Between a sliding yoke and the pitch arm of a model helicopter's tail blade goes a short link, which pushes and pulls with 30 N while the whole group spins at 10,150 rpm. The arm carries a steel ball of 4.72 mm. In the middle position the yoke's 2 mm pin lies 14 mm from the ball's centre along the tail shaft and 3 mm to the side. The pin crosses a slot 2.3 mm wide, in which the link swings up to 15 degrees. At the ball the link must also follow the blade as it turns 38 degrees either way. The pin, the ball's stem and the axis on which the blade turns are parallel. It should go on and come off the ball without a screw. 800 a year.

A joint that snaps onto a ball and swivels needs a tough, slightly springy material, so the link is moulded in PA6. Its centres are √(14² + 3²) = 14.3 mm apart.

It is 2.1 mm thick all over, which leaves 0.2 mm of play in the yoke's slot. The eye is 7.4 mm across, with a spherical seat of 4.76 mm for the 4.72 mm ball. At the faces the seat narrows to √(4.76² - 2.1²) = 4.3 mm, so the ball snaps in past 0.4 mm of plastic. The same undercut lets the moulding be pushed off its core while it is still warm.

The bar is 4.6 mm wide. The pin's hole is drilled to 2.1 mm after moulding, so that this end turns freely, and leaves 2.5 x 2.1 mm of section. At 30 N that is about 6 MPa, and the eye sees much the same.

The model, in FreeCAD:

```python
"""Tail link."""

import math
import FreeCAD as App
import Part
from FreeCAD import Vector

TAIL_ROTOR_Y = 54
SLIDER_BEARING = (7, 11, 3, 12.2, 0.6)
SHIM = 0.5
EYE_D, EYE_T, EYE_SEAT = 7.4, 2.1, 4.76
CRANK_Y = 28
TAIL_ARM_R = 15
RING_W = 2 * SLIDER_BEARING[2]
YOKE_Y = CRANK_Y + RING_W / 2 + SHIM
YOKE_R = 12
YOKE_PIN_Y = 8.5
YOKE_PIN_D = 2
TAIL_LINK_L = math.hypot(TAIL_ARM_R - YOKE_R, TAIL_ROTOR_Y - YOKE_Y - YOKE_PIN_Y)


def link_eye(link, place):
    """The eye of a link, which snaps over a link ball."""
    eye = Part.makeCylinder(EYE_D / 2, EYE_T, place - Vector(0, 0, EYE_T / 2))
    seat = Part.makeSphere(EYE_SEAT / 2, place)
    return link.fuse(eye).removeSplitter().cut(seat)


def tail_link_blank():
    """Its eye lies about z above the origin, and its other end on the x axis."""
    r = 4.6 / 2
    a, b = Vector(0, -r, 0), Vector(TAIL_LINK_L, -r, 0)
    c, d = Vector(TAIL_LINK_L, r, 0), Vector(0, r, 0)
    profile = Part.Wire([
        Part.LineSegment(a, b).toShape(),
        Part.Arc(b, Vector(TAIL_LINK_L + r, 0, 0), c).toShape(),
        Part.LineSegment(c, d).toShape(),
        Part.LineSegment(d, a).toShape(),
    ])
    bar = Part.Face(profile).extrude(Vector(0, 0, EYE_T))
    return link_eye(bar, Vector(0, 0, EYE_T / 2))


pin_hole = Part.makeCylinder((YOKE_PIN_D + 0.1) / 2, EYE_T + 2, Vector(TAIL_LINK_L, 0, -1))
link = tail_link_blank().cut(pin_hole)

result = link
Part.show(result)
```
